A guide unit's two sliding rods end in this plate, which carries the customer's tool and takes the thrust of a pneumatic cylinder at its middle. Datum: centre of the inner face.

- Rods: 20 mm, 52 either side of the datum, each held by an M10 x 25 cap screw (head 16 x 10) from the tool side. Bearings elsewhere align the rods, so the plate must not force them.
- Coupling on the inner face: a ring 9 thick and 55 across, with a 34.9 x 1.5 pilot, held by four M6 x 20 screws on a 44 circle, two of them on the line of the rods. A washer 34.9 x 1 must lie with its face 2 below the inner face.
- Tool face, centred: M8 on a 46.5 square; M8 clearance holes on 46.5 x 100, heads sunk from behind; two 6 H7 dowels 72 apart on the rods' line. Nothing stands proud.
- Thrust 1,960 N; side load 210 N.
- Within the 137 x 70 body behind it.
- 1,000 a year.

The rod joint sets the thickness. A 10 mm screw head sunk in an 11 mm counterbore, 7 mm of metal under it and a 2 mm rod seat make 20 mm, and 18 mm of the screw is left for the rod. The seats are 20.1 mm and the screw holes 11, so the rods can find their own line before they are clamped.

The recess for washer and pilot is 35 mm across and 3 deep, which puts the washer's face 2 mm down. With the tool bolted to the outer holes, full thrust bends the middle with 1,960 / 2 x 50 / (56 x 17² / 6) = 18 MPa, which is little for aluminium 6061-T6.

The outline is 134 x 68 mm, just inside the body's. I mill the plate from flat bar in two set-ups, one for each face, and anodise it. The M6 and M8 threads go right through. The dowel holes are 10 mm deep.

The part in OpenSCAD (millimetres):

```openscad
// Tool plate. The inner face lies on z = 0 and the tool face on top; Y runs from rod to rod.

$fn = 96;
eps = 0.01;

CLEARANCE = [[8, 9], [10, 11]];  // [thread, hole]
BREAK = 0.3;  // on small holes and handled edges
DOWEL_D = 6;  // H7, for ISO 2338 pins
DOWEL_DEPTH = 10;
DOWEL_DRILL = 5.8;  // drilled with a flat bottom
REAM_ROOM = 0.7;
SQUARE = 46.5;
FIX_THREAD = 8;
ROD_SPAN = 104;
ROD_SCREW = 10;
PLATE_T = 20;
PLATE_W = 68;
PLATE_H = 134;
ROD_SEAT_D = 20.1;  // the play lets the bushings align the rods
SEAT_DEPTH = 2;
ROD_CBORE_D = 18;
ROD_CBORE_DEPTH = 11;
LOAD_SPAN = 100;
LOAD_CBORE_D = 15;
LOAD_CBORE_DEPTH = 8.5;
PLATE_DOWEL_SPAN = 72;
RING_SEAT_D = 35;  // for the ring's pilot and an AS 2035 thrust washer
RING_PCD = 44;
RING_SCREW = 6;
WASHER_T = 1;
RING_SEAT_DEPTH = SEAT_DEPTH + WASHER_T;

function corners(a, b) = [[-a / 2, -b / 2], [a / 2, -b / 2], [a / 2, b / 2], [-a / 2, b / 2]];
function pair(span) = [[0, -span / 2], [0, span / 2]];

SQUARE_HOLES = corners(SQUARE, SQUARE);
ROD_HOLES = pair(ROD_SPAN);
LOAD_HOLES = corners(SQUARE, LOAD_SPAN);
PLATE_DOWELS = pair(PLATE_DOWEL_SPAN);
RING_HOLES = [[RING_PCD / 2, 0], [0, RING_PCD / 2], [-RING_PCD / 2, 0], [0, -RING_PCD / 2]];

module at(points) {
    for (p = points) translate(p) children();
}

module inner() {
    rotate([180, 0, 0]) children();
}

module tool() {
    translate([0, 0, PLATE_T]) children();
}

// The room of a hole below z = 0: [diameter, depth] steps under a chamfered mouth.
module stepped_hole(steps) {
    mouth_r = steps[0][0] / 2 + BREAK;
    rotate_extrude()
        polygon([
            [0, eps], [mouth_r, eps], [mouth_r, 0],
            for (i = [0 : len(steps) - 1]) each [
                [steps[i][0] / 2, i == 0 ? -BREAK : -steps[i - 1][1]],
                [steps[i][0] / 2, -steps[i][1]]
            ],
            [0, -steps[len(steps) - 1][1]]
        ]);
}

// A hole through the plate, chamfered at both faces.
module through_hole(d) {
    r = d / 2;
    rotate_extrude()
        polygon([
            [0, -eps], [r + BREAK, -eps], [r + BREAK, 0], [r, BREAK],
            [r, PLATE_T - BREAK], [r + BREAK, PLATE_T], [r + BREAK, PLATE_T + eps], [0, PLATE_T + eps]
        ]);
}

module dowel_hole(depth) {
    stepped_hole([[DOWEL_D, depth], [DOWEL_DRILL, depth + REAM_ROOM]]);
}

module outline() {
    hull() {
        square([PLATE_W - 2 * BREAK, PLATE_H], center = true);
        square([PLATE_W, PLATE_H - 2 * BREAK], center = true);
    }
}

module blank() {
    intersection() {
        translate([0, 0, PLATE_T / 2])
            hull() {
                cube([PLATE_W, PLATE_H, PLATE_T - 2 * BREAK], center = true);
                cube([PLATE_W - 2 * BREAK, PLATE_H - 2 * BREAK, PLATE_T], center = true);
            }
        translate([0, 0, -eps])
            linear_extrude(PLATE_T + 2 * eps) outline();
    }
}

difference() {
    blank();

    inner() {
        at(ROD_HOLES) stepped_hole([[ROD_SEAT_D, SEAT_DEPTH]]);
        stepped_hole([[RING_SEAT_D, RING_SEAT_DEPTH]]);
        at(LOAD_HOLES) stepped_hole([[LOAD_CBORE_D, LOAD_CBORE_DEPTH]]);
    }
    tool() {
        at(LOAD_HOLES) stepped_hole([[lookup(FIX_THREAD, CLEARANCE), PLATE_T]]);
        at(ROD_HOLES)
            stepped_hole([[ROD_CBORE_D, ROD_CBORE_DEPTH], [lookup(ROD_SCREW, CLEARANCE), PLATE_T]]);
        at(PLATE_DOWELS) dowel_hole(DOWEL_DEPTH);
    }
    at(SQUARE_HOLES) through_hole(FIX_THREAD);
    at(RING_HOLES) through_hole(RING_SCREW);
}
```
